Two small wheels and a face gear share one axle under a toy robot. Measured from the middle, plain plastic bearings of 2.2 mm bore reach from 7.25 to 8.55 mm on each side. Each wheel's hub, with a 1.96 mm bore, fills 8.7 to 13 mm. The face gear's hub reaches from 2.3 to 7.2 mm on the right. The gear grips up to 6.3 mm, must come to rest there against a positive stop when pushed on from that end, and has room for a larger bore. Stalled, the gear puts in 66 mN·m; someone leaning on the toy loads the wheels with 55 N each, 11 mm from the middle. The axle turns at about 200 rpm indoors, and 200,000 a year are needed.

The bearings and wheels ask for 2 mm ends, but the gear needs a shoulder to stop on. So the axle has a barrel 3 mm thick between the bearings, which also gives the gear a larger surface to grip.

The barrel runs from 7 mm left of the middle to 6.3 mm right of it. Its right end is the gear's stop, where the gear's bore narrows from 2.96 to 2.2 mm, and its left end stops 0.25 mm short of the bearing. The whole axle is 26 mm long, so the wheels are pressed on until flush with its ends, which are chamfered 0.2 mm.

Bending is worst in the 2 mm part at the bearings: 55 N × (11 − 7.9) mm / 0.785 mm³ = 217 MPa, which cold-worked steel carries.

At this volume it is made from 3 mm wire, with both ends extruded down to 2 mm. That wastes no metal and hardens the thin ends. Straight knurls grip the gear and wheels. A smooth end, 0.04 mm tight in a wheel, would be pressed at only about 4 MPa once the plastic has relaxed. Friction would then hold 0.2 × 4 MPa × 27 mm² × 1 mm = 22 mN·m, a third of the 66 mN·m that one held wheel must take. So ridges are rolled up to 3.1 mm across from 3 to 6 mm right of the middle for the gear, and to 2.1 mm across from 9.5 to 12.5 mm on each side for the wheels, so that the gear's 2.2 mm bore still passes over them. A wheel's 24 ridges, each 3 mm long and 0.05 mm high, press on it with 66 N / 3.6 mm² = 18 MPa, which polypropylene carries. The gear's 36 ridges press less.

CAD program (CadQuery, mm):

```python
"""Drive axle, drawn along Z: its left end is at Z = 0 and its middle at Z = 13."""

import math

import cadquery as cq

SHAFT_D = 2
SHAFT_LEAD = 0.2
AXLE_L = 26
BARREL_D, BARREL_X = 3, (-7, 6.3)  # the thick middle of the drive axle, whose right shoulder stops the face gear
KNURL_RISE = 0.05  # low enough for the gear's 2.2 mm bore to pass over the wheels' knurls
# Each knurl: the diameter it stands on, its ridges, and its start and end from the middle
KNURLS = [(BARREL_D, 36, 3, 6), (SHAFT_D, 24, -12.5, -9.5), (SHAFT_D, 24, 9.5, 12.5)]


def rod(d, x0, x1):
    return cq.Workplane("XY", origin=(0, 0, AXLE_L / 2 + x0)).circle(d / 2).extrude(x1 - x0)


def knurl(d, ridges, x0, x1):
    """A star-shaped prism whose points stand out of a surface d across as straight ridges."""
    points = []
    for k in range(2 * ridges):
        r = d / 2 + (KNURL_RISE if k % 2 else -KNURL_RISE)
        a = math.pi * k / ridges
        points.append((r * math.cos(a), r * math.sin(a)))
    return cq.Workplane("XY", origin=(0, 0, AXLE_L / 2 + x0)).polyline(points).close().extrude(x1 - x0)


part = (
    rod(SHAFT_D, -AXLE_L / 2, AXLE_L / 2)
    .edges("%CIRCLE")
    .chamfer(SHAFT_LEAD)
    .union(rod(BARREL_D, *BARREL_X))
)
for form in KNURLS:
    part = part.union(knurl(*form))

result = part
```
